- Pair of ears for a small robot rabbit. Pupils standing over it should see a rabbit at once.
- Datum: middle of the face plate's lower edge; x across, y up.
- The face plate is 47.5 mm wide and ends at y 39.5. The ears lie flat against its back, where M2 screws come through at (±6.5, 36.5).
- Also against the plate's back: a sensor board whose top edge is at y 28.9.
- Nothing may stand higher than y 94.
- Pupils push a tip forward or back with 5 N. Falls from tables happen, and a broken pair must be cheap to replace.
- Yearly need: 3,000 pairs.

Both ears are one piece, joined by a bridge behind the face, so two screws hold the pair and neither ear can turn. Laser-cut 3 mm black acrylic needs no mould and keeps a spare cheap. It is brittle, and a hard fall may snap it.

The bridge is 24.2 mm wide and runs from y 29.6 to 39. It stays 0.7 mm above the sensor board and leaves ample material round the 2.4 mm screw holes.

Each ear leans outward and rises about 41 mm above the face, well under the height limit. It swells to about 14 mm, and its tip is rounded to 2.4 mm.

The narrowest place is the neck, 7.6 mm wide just above the bridge. A 5 N push there gives 5 × 41 / (7.6 × 3² / 6) = 18 MPa, which acrylic bears for a short push. The inner corners at the neck are rounded, as a sharp one would start a crack.

The model, in build123d:

```python
"""Ears."""

from build123d import *

M2_HOLE = 2.2
ACRYLIC_T = 3
EAR_SCREWS = (13, 36.5)  # apart, height
EAR_OUTER = [(12.1, 38.4), (18.4, 47.7), (22.2, 62.5)]  # an arc from the root up each side; tangent arcs go on to the tip
EAR_INNER = [(4.5, 39), (6.6, 53.5), (10, 69.6)]
EAR_TIP = (17.3, 82.3)
EAR_TIP_R = 2.4
EAR_BRIDGE = (29.6, 39)  # joins the ears behind the face, and is wide and deep round their screws

low, high = EAR_BRIDGE
with BuildPart() as ears:
    with BuildSketch() as outline:
        with BuildLine():
            Polyline((0, high), (0, low), (EAR_OUTER[0][0], low), EAR_OUTER[0])
            for side in (EAR_OUTER, EAR_INNER):
                flank = ThreePointArc(*side)
                TangentArc(side[-1], EAR_TIP, tangent=flank % 1)
            Line(EAR_INNER[0], (0, high))
        make_face()
        fillet(outline.vertices().sort_by(Axis.Y)[-1], EAR_TIP_R)
        fillet(outline.vertices().sort_by_distance((EAR_OUTER[0][0], low, 0))[0], 2)
        fillet(outline.vertices().sort_by_distance((*EAR_OUTER[0], 0))[0], 2)
        fillet(outline.vertices().sort_by_distance((*EAR_INNER[0], 0))[0], 1)
        with Locations((EAR_SCREWS[0] / 2, EAR_SCREWS[1])):
            Circle(M2_HOLE / 2 + 0.1, mode=Mode.SUBTRACT)
        mirror(about=Plane.YZ)
    extrude(amount=ACRYLIC_T, dir=(0, 0, 1))

result = ears.part
```
